Carton dust must stay out of the electrics of a vacuum gripper. They sit under a plastic cap at the end of a metal housing, and this part seals the joint.

- Housing end face: flat, 82 x 41 mm, with 5 mm radii at its upper corners.
- Cap rim: the same outline, 2.5 mm wide.
- The cap rests on its own screw seats, which leaves a steady gap of 1 mm between rim and face.
- A metal plate 76.4 x 35.4 mm, with 3.5 mm corner radii and 8 mm thick, is already screwed to the middle of the face.
- The seal must hold itself in place while the cap is fitted, without glue, and come off for service.
- No pressure difference; dry hall.

With no pressure to hold, a soft closed-cell nitrile foam is enough. It starts 1.5 mm thick and is squeezed by a third in the 1 mm gap, which takes up small errors of the moulded rim.

An opening of the metal plate's exact size would give no grip: the frame could slip off while the cap is fitted. So the frame is drawn 2% smaller, with an opening of 74.9 x 34.7 mm and an outside of 80.0 x 39.8 mm. Stretched round the plate, it clings without glue. There the outside measures about 81.5 x 40.5 mm, 0.25 mm inside the housing's edge all round, so that little foam shows. The upper corners have 5 mm radii, like the housing, and the lower ones 1 mm.

That leaves a frame just 2.55 mm wide. A steel-rule die would crush or tear such a narrow strip, so a water jet cuts it from sheet. A laser must not: most nitrile foam is blended with PVC, which gives off toxic hydrogen chloride when it burns.

The model, in CadQuery:

```python
"""Cap gasket."""

import cadquery as cq

GASKET_T = 1.5
EDGE_R = 5
HOUSING_W = 82
HOUSING_H = 41
CAP_ROOT_R = 1
LID_W = 76.4
LID_H = 35.4
LID_R = 3.5
STRETCH = 1.02  # the frame is cut smaller by this, and clings round the plate

outline = (
    cq.Workplane("XY")
    .center(0, HOUSING_H / 2)
    .rect((HOUSING_W - 0.4) / STRETCH, (HOUSING_H - 0.4) / STRETCH)
    .extrude(GASKET_T)
    .faces("<Y").edges("|Z").fillet(CAP_ROOT_R)
    .faces(">Y").edges("|Z").fillet(EDGE_R)
)

opening = (
    cq.Workplane("XY")
    .center(0, HOUSING_H / 2)
    .rect(LID_W / STRETCH, LID_H / STRETCH)
    .extrude(GASKET_T)
    .edges("|Z").fillet(LID_R)
)

result = outline.cut(opening)
```
